Two of these upright plates, 80 mm apart, hang a hoist and a control cabinet from a monorail carrier's load bar, and they should be light. Ahead of the chain line and below the rail, in mm, each meets the bar's side (depth 48 to 148), passes an 80 mm square cross arm that leaves the bar 60 ahead at depths 68 to 148, takes the hoist's two 16 mm bolts at depth 345, 25 ahead and 90 behind, and holds the cabinet's yoke by its top face, at depth 294 from 350 to 462 ahead. The hoist pulls with 6 kN on the chain line, the cabinet weighs 40 kg with its middle 395 ahead, the hoist's gear case begins at depth 385, and 120 plates are needed a year. The front trolley swivels above the yoke, by up to 20° each way: over these plates it comes down to depth 260 and back to 178 ahead. The cabinet's back stands 290 ahead, from depth 310 down.

One flat plate can do all of this, so I laser-cut it from 8 mm S355 and weld it to the bar.

- **Bar:** the plate overlaps the bar's side by 58 mm. A notch leaves 10 mm round the cross arm.
- **Hoist:** the forward bolt takes 6 × 90 / 115 = 4.7 kN, half of it in each plate. Bearing stress is 2,350 / (16 × 8) = 18 MPa. The lower edge stays 10 mm above the gear case.
- **Cabinet:** an arm 28 mm deep reaches forward over the yoke. At its root it sees 196 N × 113 mm / 1,045 mm³ = 21 MPa. Its top edge, at depth 266, stays 6 mm below the front trolley. Behind the trolley at full swivel, the plate's edge at 170 ahead leaves 8 mm, and so does its edge at 282 behind the cabinet's back.

These stresses are low, so five 60 mm windows take out 0.9 kg without harm.

The model, in build123d:

```python
"""Frame cheek."""

from build123d import *

CLEAR = {3: 3.4, 4: 4.5, 5: 5.5, 6: 6.6, 8: 9, 10: 11, 12: 13, 16: 16.5, 20: 21}
LIGHT_T = 8
FRAME_CHEEK = [(-170, -90, 4), (-110, -90, 4), (-110, -158, 8), (-10, -158, 8), (-10, -90, 4), (125, -90, 4), (125, -375, 28), (-282, -375, 15), (-282, -294, 8),
               (-452, -294), (-452, -266, 8), (-170, -266, 15)]
FRAME_WINDOWS, FRAME_WINDOW_D = [(-112, -222), (-28, -232), (58, -232), (-112, -318), (-215, -320)], 60
HOIST_PIN_Y, HOIST_PIN_Z = (-25, 90), -345
X, Y, Z = Vector(1, 0, 0), Vector(0, 1, 0), Vector(0, 0, 1)
CUT = Mode.SUBTRACT


def both(half):
    return (-half, half)


def across(axis, at):
    """The sketch plane square to an axis: (y, z) for x, (x, z) for y, (x, y) for z."""
    return {"x": Plane.YZ.offset(at), "y": Plane.XZ.offset(-at), "z": Plane.XY.offset(at)}[axis]


def outline(corners, plane=Plane.XY):
    """A closed sketch through corners, each rounded by its radius."""
    with BuildSketch(plane, mode=Mode.PRIVATE) as sketch:
        with BuildLine():
            Polyline(*[c[:2] for c in corners], close=True)
        make_face()
        for u, v, radius in (c for c in corners if len(c) > 2 and c[2]):
            fillet(sketch.vertices().sort_by_distance((u, v, 0))[0], radius)
    return sketch.sketch


def prism(corners, span, axis="z", mode=Mode.ADD):
    extrude(outline(corners, across(axis, min(span))), abs(span[1] - span[0]), dir={"x": X, "y": Y, "z": Z}[axis], mode=mode)


def rounds(diameter, span, places=((0, 0),), axis="z", mode=Mode.ADD):
    with BuildSketch(across(axis, min(span)), mode=Mode.PRIVATE) as sketch:
        with Locations(*places):
            Circle(diameter / 2)
    extrude(sketch.sketch, abs(span[1] - span[0]), dir={"x": X, "y": Y, "z": Z}[axis], mode=mode)


with BuildPart() as cheek:
    prism(FRAME_CHEEK, both(LIGHT_T / 2), "x")
    rounds(FRAME_WINDOW_D, both(LIGHT_T / 2), FRAME_WINDOWS, "x", CUT)
    rounds(CLEAR[16], both(LIGHT_T / 2), [(y, HOIST_PIN_Z) for y in HOIST_PIN_Y], "x", CUT)

result = cheek.part
```
